Sonar, camera and gauge ride on a tilting cross bar at the front of an underwater vehicle. Each needs a mount that can be set anywhere along the bar.

From the bar's axis:
- Bar: ground stainless tube, 24.9 mm across, open to slide onto from its ends.
- Sonar and camera hang with a flat pad 20 mm below the axis, tapped M5 at 48 and 66 mm behind it. The gauge has the same two holes but sits on top of its mount.
- Heaviest load: 4.9 kg, centred 61 mm below and 30 mm ahead of the axis, at four times its weight when hoisted.
- For sonar and camera the bar has a 5.1 mm hole at the rear, level with its axis, to fix their aim. In a collision the mount must turn before the tilt gear is damaged. Its worm wheel is phosphor bronze, module 2, 52 mm in pitch diameter and 14 mm wide.
- Sea water; instruments are aluminium or steel.

60 a year.

A split block that squeezes the bar can be set at any place along it. Acetal keeps steel bar and aluminium instruments apart, and at 60 a year it is milled from 28 mm plate.

The bore equals the bar, 24.9 mm. A 3 mm slit runs up from it, and an M6 screw 23 mm above the axis draws it shut: clearance on the near side, thread on the far side.

A tongue 12 mm thick reaches 75 mm back, its underside 20 mm below the axis to meet the pads. Two 5.5 mm holes at 48 and 66 take the M5 screws from above, or from below for the gauge. The tongue is weakest at the first screw hole, where four times 48 N on a 78 mm lever gives 15,000 / 540 mm³ = 28 MPa, under half of what acetal bears.

An M5 hole at the rear takes a nylon screw that enters the bar. It fixes the aim, and in a knock it shears, a cheap part to lose. It holds about 14 mm² × 50 MPa × 12.45 mm = 9 N m, against 5.8 N m from the sonar when hoisted.

The block's grip adds to that, so the M6 screw is tightened to 1 N m and no more. It then pulls 830 N and, levered about the wall under the bore, grips the bar with up to 10 N m. The mount turns at about 19 N m, which is 730 N on the worm wheel and 730 / (14 × 2 × 0.39) = 67 MPa in a tooth, about half of what the bronze bears. Tightened as hard as in steel, the M6 screw could hold the mount until the gear breaks.

The part in OpenSCAD (millimetres):

```openscad
// Instrument clamp. The origin is on the bar's axis; x runs to the rear, y up and z along the bar.
// Squeezes the bar. A nylon screw keys its aim, and shears at a knock before the worm wheel's teeth do.

$fn = 96;
eps = 0.01;

BAR_D = 24.9;
SLIT = 3;
CLAMP_T = 28;
CLAMP_R = 20;
CLAMP_TOP = 34;
CLAMP_SCREW_Z = 23;
CLAMP_TONGUE = 75;
CLAMP_TONGUE_T = 12;
CLAMP_HOLES = [48, 66];
// clearance holes
CLEAR_5 = 5.5;
CLEAR_6 = 6.6;

// Points along an arc about centre c, from angle a to angle b.
function arc(c, r, a, b, n = $fn / 4) =
    [for (i = [0:n]) c + r * [cos(a + (b - a) * i / n), sin(a + (b - a) * i / n)]];

// A drilled hole that enters at the origin and runs along -z.
module hole(d, deep) {
    translate([0, 0, -deep]) cylinder(d = d, h = deep + eps);
}

module clamp_outline() {
    r = CLAMP_R;
    step = CLAMP_TONGUE_T - CLAMP_R;
    polygon(concat(
        arc([-r + 6, -r + 6], 6, 180, 270),
        [
            [CLAMP_TONGUE - 1, -r], [CLAMP_TONGUE, -r + 1],
            [CLAMP_TONGUE, step - 1], [CLAMP_TONGUE - 1, step]
        ],
        arc([r + 5.4, step + 5.4], 5.4, 270, 180),
        [[r, CLAMP_TOP - 8], [r - 8, CLAMP_TOP]],
        arc([-r + 4, CLAMP_TOP - 4], 4, 90, 180)
    ));
}

difference() {
    linear_extrude(CLAMP_T, center = true)
        difference() {
            clamp_outline();
            circle(d = BAR_D);
            translate([-SLIT / 2, 0]) square([SLIT, 2 * CLAMP_TOP]);
        }

    // clamp screw: clearance up to the slit, thread beyond it
    translate([-CLAMP_R, CLAMP_SCREW_Z, 0]) rotate([0, -90, 0]) {
        hole(CLEAR_6, CLAMP_R);
        hole(6, 2 * CLAMP_R + 2);
    }

    // nylon key screw
    translate([CLAMP_R, 0, 0]) rotate([0, 90, 0]) hole(5, CLAMP_R);

    // tongue holes
    for (x = CLAMP_HOLES)
        translate([x, 0, 0]) rotate([-90, 0, 0]) hole(CLEAR_5, 2 * CLAMP_R);
}
```
